Seven of these sheets go into each motor, 350,000 a year. They build up the two toothed cores of a stepper rotor that makes 200 steps a turn and holds 70 mN m.

Everything is centred on the shaft. Its seat is 6 mm h5 with a flat 2.6 mm from the axis; the core must be pressed on without slipping, and may be fitted either way up without changing the position of its teeth. The stator's bore is 18.09 mm, with teeth 0.45 mm wide at their tips, and the air gap is 0.045 mm a side. The finished rotor is ground outside on its own journals. A core has six sheets and is 3 mm long. Some neighbouring sheets are only rings, with a 13.6 mm bore and the same teeth, and must lock to this one with teeth exactly in line. The magnetic flux in the rotor's teeth pulses at about 500 Hz as they pass the stator's at 600 rpm, so losses matter.

Two hundred steps from a two-phase motor need 200 / 4 = 50 teeth. The sheet is stamped from 0.5 mm electrical steel, six to a 3 mm core, which limits eddy currents at the teeth.

The outside is 18 mm. Teeth are 0.45 mm wide at the tip, like those they face, and 0.4 mm deep. Their flanks slope so that the gaps are still 0.5 mm wide at the root, no narrower than the sheet is thick.

The bore is 5.98 mm, so the sheet is up to 0.02 mm tight on its seat. Its flat lies 2.59 mm from the axis and carries the torque. One tooth is centred on this flat, so the pattern is the same from both sides.

Five half-sheared pegs, 0.8 mm across and 0.25 mm high, lock the sheets. At radius 7.65 mm they lie between the rings' bore and the teeth. They stand 72° apart, exactly ten teeth, so teeth always lie on teeth.

The part in build123d (millimetres):

```python
"""Rotor lamination."""

from functools import cache
from math import atan2, cos, degrees, hypot, radians, sin
from build123d import *

SHEET = 0.5
ROTOR_D = 18
ROTOR_TEETH = 50
TOOTH, TOOTH_DEPTH, GAP_ROOT, GAP_R = 0.45, 0.4, 0.5, 0.15  # the teeth taper to their tips; no root or gap is narrower than the sheet is thick
PEG_HEIGHT = 0.25  # half-sheared pegs lock each sheet to the next
ROTOR_PEG_D, ROTOR_PEG_R, ROTOR_PEGS = 0.8, 7.65, 5  # ten teeth from peg to peg, so teeth always lie on teeth
RECESS_D = 13.6
CORE_SEAT_D, CORE_FLAT = 6, 2.6  # the flat is measured from the axis
CORE_TIGHT = 0.02  # the bore is shaved in the die to +0.01 / 0
CORE_BORE = CORE_SEAT_D - CORE_TIGHT


def polar(r, angle):
    return r * cos(radians(angle)), r * sin(radians(angle))


def turned(x, y, angle):
    return polar(hypot(x, y), degrees(atan2(y, x)) + angle)


def rounded(corners):
    """A sketch from corners (x, y) or (x, y, radius)."""
    with BuildSketch(mode=Mode.PRIVATE) as sketch:
        with BuildLine():
            Polyline([c[:2] for c in corners], close=True)
        make_face()
        for x, y, radius in (c for c in corners if len(c) == 3):
            fillet(sketch.vertices().sort_by_distance((x, y, 0))[0], radius)
    return sketch.sketch


def tooth_gap(angle, pitch, tips, way):
    """The corners of the gap between two teeth whose tips lie at that radius; way is 1 in a bore, -1 on a rotor."""
    mouth, root, past = (radians(pitch) * tips - TOOTH) / 2, tips + way * TOOTH_DEPTH, tips - way * TOOTH_DEPTH
    flare = 2 * mouth - GAP_ROOT / 2  # the flanks run on as far past the tips as the gap is deep
    return [turned(past, -flare, angle), (*turned(root, -GAP_ROOT / 2, angle), GAP_R), (*turned(root, GAP_ROOT / 2, angle), GAP_R), turned(past, flare, angle)]


def rotor_gaps():
    """The teeth lie evenly about the bore's flat, so it doesn't matter which way up a core goes on."""
    pitch = 360 / ROTOR_TEETH
    return [tooth_gap(k * pitch, pitch, ROTOR_D / 2, -1) for k in range(ROTOR_TEETH)]


ROTOR_PEG_PLACES = [polar(ROTOR_PEG_R, 90 + k * 360 / ROTOR_PEGS) for k in range(ROTOR_PEGS)]


@cache
def rotor_outline(recessed=False):
    with BuildSketch(mode=Mode.PRIVATE) as outline:
        Circle(ROTOR_D / 2)
        Circle((RECESS_D if recessed else CORE_BORE) / 2, mode=Mode.SUBTRACT)
        if not recessed:
            with Locations((0, CORE_FLAT - CORE_TIGHT / 2)):
                Rectangle(CORE_BORE, CORE_FLAT, align=(Align.CENTER, Align.MIN))
        with PolarLocations(0, ROTOR_TEETH):
            add(rounded(rotor_gaps()[0]), mode=Mode.SUBTRACT)
    return outline.sketch


outline = rotor_outline()
places = ROTOR_PEG_PLACES
peg_d = ROTOR_PEG_D
last = False

with BuildPart() as sheet:
    extrude(outline, amount=SHEET, dir=(0, 0, 1))
    with Locations(places):
        Hole(peg_d / 2, depth=SHEET if last else PEG_HEIGHT)
    if not last:
        with BuildSketch(Plane.XY.offset(SHEET)):
            with Locations(places):
                Circle(peg_d / 2)
        extrude(amount=PEG_HEIGHT)

result = sheet.part
```
